- Job: keep a tall battery in a slope mower from tipping backwards onto the leads behind it.
- Battery: 35 kg, 400 wide, 180 deep, 280 mm tall. It is lowered in from above and needs 2 mm of play at its back. A rail already holds its lowest 20 mm.
- Support: a steel cross tube, 40 × 40 × 2 mm with 3 mm outside corners, behind the battery. The tube's front face is 97.5 mm behind the battery's rear face. The tube's top is 98 mm below the battery's top.
- Leads run 38 mm or more above the tube's top, on both sides of the middle, and must stay free.
- Load: 1,030 N backwards, a 3 g knock on the battery.
- Mud and damp. 40 a year.

The stop has to bridge from the tube to the battery and meet it near mid-height, where a push cannot tip it over the low rail. One strip of S235, cut by laser and bent once, does this and welds straight to the tube, with a small gusset of the same sheet under the joint.

The arm is 95.5 mm long, which leaves the 2 mm of play. Its top lies 6 mm below the tube's top, so its end meets the flat of the tube and not the rounded corner. The front leg turns down 36 mm.

If the battery bears on the leg's lower edge, the lever to the middle of the arm is 33 mm: 1,030 × 33 = 34 N m. A section of 40 × 6 mm has 240 mm³, so the stress is about 146 MPa with the direct push, against 235. At 4 mm it would pass 300 MPa and bend.

The tube's 2 mm wall is the weak spot. The arm's end alone would bend it above and below the joint, and even if 80 mm of its length shared the 34 N m, the stress would be 34,000 / (2 × 80 × 2² / 6) = 319 MPa, against 235: the wall would dent. So a 6 mm gusset stands under the middle of the arm, 25 mm along it and 25 mm down the tube's face, welded to both. Its toe is 28 mm below the middle of the arm, and takes 34,000 / 28 = 1,210 N to the tube's lower corner, where the bottom wall meets the push edge on. Over the gusset's 6 mm alone that is 1,210 / (6 × 2) = 101 MPa.

The inside radius of 9 mm leaves a 15 mm round outside, which guides the battery down past the stop.

The part in OpenSCAD (millimetres):

```openscad
// Battery stop. Stands out from the rear tube, and keeps the pack from tipping onto its leads.
// Drawn in its place in the machine: x = 0 is the middle, y runs to the rear and z up from the ground.
// The tube's front face is at y = 490, and its top at z = 328.

$fn = 96;

FENDER_Z = 328;
TUBE = 40;
TUBE_R = 3;
RAIL_YS = [-428, 530];
CROSS_YS = [-415, 180];
PLATE_T = 6;
PAN_T = 2.5;
PAN_FRONT = CROSS_YS[1] + TUBE / 2 + PAN_T;
BATTERY = [400, 180, 280];
BATTERY_PLAY = 2;
BUFFER_T = 10;
BATTERY_Y = PAN_FRONT + BUFFER_T + BATTERY[1] / 2;
BATTERY_BACK = BATTERY_Y + BATTERY[1] / 2 + BATTERY_PLAY;
BATTERY_STOP = [40, 36];
GUSSET = TUBE - 3 * TUBE_R - PLATE_T;  // along the arm, and down the tube's face to its lower corner

wide = BATTERY_STOP[0];
high = BATTERY_STOP[1];
top = FENDER_Z - 2 * TUBE_R;
y = RAIL_YS[1] - TUBE;
z = top - PLATE_T;

function arc(centre, r, from, to, steps = $fn / 4) =
    [for (i = [0:steps]) let (a = from + (to - from) * i / steps) centre + r * [cos(a), sin(a)]];

// Section (y, z) of a sheet of thickness t and inside radius r, bent down at its front end
module folded_section(t, r) {
    centre = [BATTERY_BACK + r + t, top - r - t];
    polygon(concat(
        [[y, top]],
        arc(centre, r + t, 90, 180),
        [[BATTERY_BACK, top - high], [BATTERY_BACK + t, top - high]],
        arc(centre, r, 180, 90),
        [[y, top - t]]
    ));
}

union() {
    rotate([90, 0, 90])
        linear_extrude(wide, center = true)
            folded_section(PLATE_T, 1.5 * PLATE_T);

    // The gusset keeps the arm's end from denting the tube's wall
    rotate([90, 0, 90])
        linear_extrude(PLATE_T, center = true)
            polygon([
                [y, z + PLATE_T / 2], [y - GUSSET, z + PLATE_T / 2],
                [y - GUSSET, z], [y, z - GUSSET]
            ]);
}
```
